A glass-epoxy suction pipe, 20 outside and 15 bore, runs up the middle of the tap changer. I need the end piece that joins it to the drive above and keeps it from drawing air when the oil is low.

Measure from the pipe's top end. A fixed steel sleeve of 20.5 bore is lowered over your piece later; its mouth has a 16° lead-in, and it reaches well below the pipe's end. A flat face closes off 25.5 above the pipe's end, with a 15 mm oil way in it. Leave at least 1 mm there, because lengths vary. Before that, fitters tap the whole pipe down into its seat by striking your piece. The seal must be an O-ring 16 × 2.5. Oil reaches 100 °C. 300 a year.

The piece gets struck, so I turn it from C45 steel rather than plastic or aluminium.

A plug 14.9 across and 25 long is bonded into the pipe, and a shoulder rests on the pipe's end so that the blows don't go through the glue. The head above is 20.3 across, 0.2 less than the sleeve. It is 24 long, which leaves 1.5 below the closing face for the spread in length. Its top 3 mm taper by 1 a side to find the sleeve.

The O-ring sits halfway up, in a groove 3.4 wide with its floor at 16.5. Between floor and sleeve there are 2.0 mm for a 2.5 cord, a squeeze of a fifth.

The oil way is 11. That is narrower than the pipe's 15, but it leaves nearly 2 mm of wall in the plug and 2.75 under the groove.

The part in CadQuery (millimetres):

```python
"""Pipe head. Its O-ring seals in the fixed steel sleeve, so that the pipe draws no air as the oil sinks."""

import cadquery as cq

PIPE_BORE = 15
JOURNAL_BORE = 11
JOURNAL_PLUG_L = 25
PIPE_SOCKET_D, PIPE_HEAD_L, PIPE_HEAD_SEAL, PIPE_GROOVE = 20.5, 24, 12, (16.5, 3.4)


def section(*points):
    """Half a section as (radius, height), to be revolved about z."""
    return cq.Workplane("XZ").polyline(points).close()


r, plug, bore = PIPE_SOCKET_D / 2 - 0.1, PIPE_BORE / 2 - 0.05, JOURNAL_BORE / 2
floor = PIPE_GROOVE[0] / 2
near, far = (PIPE_HEAD_SEAL + side * PIPE_GROOVE[1] / 2 for side in (-1, 1))

result = section(
    (bore, -JOURNAL_PLUG_L), (plug - 0.75, -JOURNAL_PLUG_L), (plug, 1.5 - JOURNAL_PLUG_L), (plug, 0), (r, 0), (r, near), (floor, near), (floor, far), (r, far),
    (r, PIPE_HEAD_L - 3), (r - 1, PIPE_HEAD_L), (bore, PIPE_HEAD_L),
).revolve(360, (0, 0, 0), (0, 1, 0))
```
